In the plastic lid of an underwater robot is a round window over the control board. Please design the ring that lines the hole and backs the window's pane, so that water pressure doesn't bend the pane into the hole.

The lid is 18 mm thick. Measured from its top face, it has a recess 80.2 mm across and 3 mm deep, and below that a through hole of 42.2 mm. The flat pane lies on the top face and is sealed on a circle of 84 mm, outside your ring. At 5 m it is pressed down with 49 kPa, or 272 N.

The view needs a clear opening of at least 30 mm. The ring must drop in by hand from above and must not stand above the lid's face. Ten a year.

The ring is a flange with a sleeve, round throughout, so it is turned from 6061 bar; sleeve, bore and the flange's seat come from one chucking and run true.

The flange is 80 mm across and 3 mm thick. It fills the recess and ends level with the lid, so the pane lies flat on both. It passes the 272 N to the recess's floor over 3,630 mm², which is only 0.07 MPa on the plastic.

The sleeve is 42 mm outside and reaches the full 18 mm down. Flange and sleeve have 0.1 mm of play a side, enough to drop in by hand, and a small chamfer at the lower end leads the sleeve in.

The bore is 36 mm. That leaves a 3 mm wall, gives the view more than its 30 mm, and cuts the pane's free span from the recess's 80 mm to 36 mm.

The part in build123d (millimetres):

```python
"""Port ring. Lines the hole in the lid and backs the pane; z = 0 is its top face."""

from build123d import *

LEAD_IN = 0.5
LID_T = 18
PORT_R = 40
PORT_FLANGE = 3
PORT_SLEEVE_R = 21
PORT_BORE_R = 18


def section(*points):
    """Half a section, as (radius, z), to revolve about z."""
    with BuildSketch(Plane.XZ) as half:
        with BuildLine():
            Polyline(*points, close=True)
        make_face()
    return half.sketch


with BuildPart() as ring:
    revolve(section((PORT_BORE_R, 0), (PORT_R, 0), (PORT_R, -PORT_FLANGE), (PORT_SLEEVE_R, -PORT_FLANGE), (PORT_SLEEVE_R, LEAD_IN - LID_T), (PORT_SLEEVE_R - LEAD_IN, -LID_T), (PORT_BORE_R, -LID_T)), Axis.Z)

result = ring.part
```
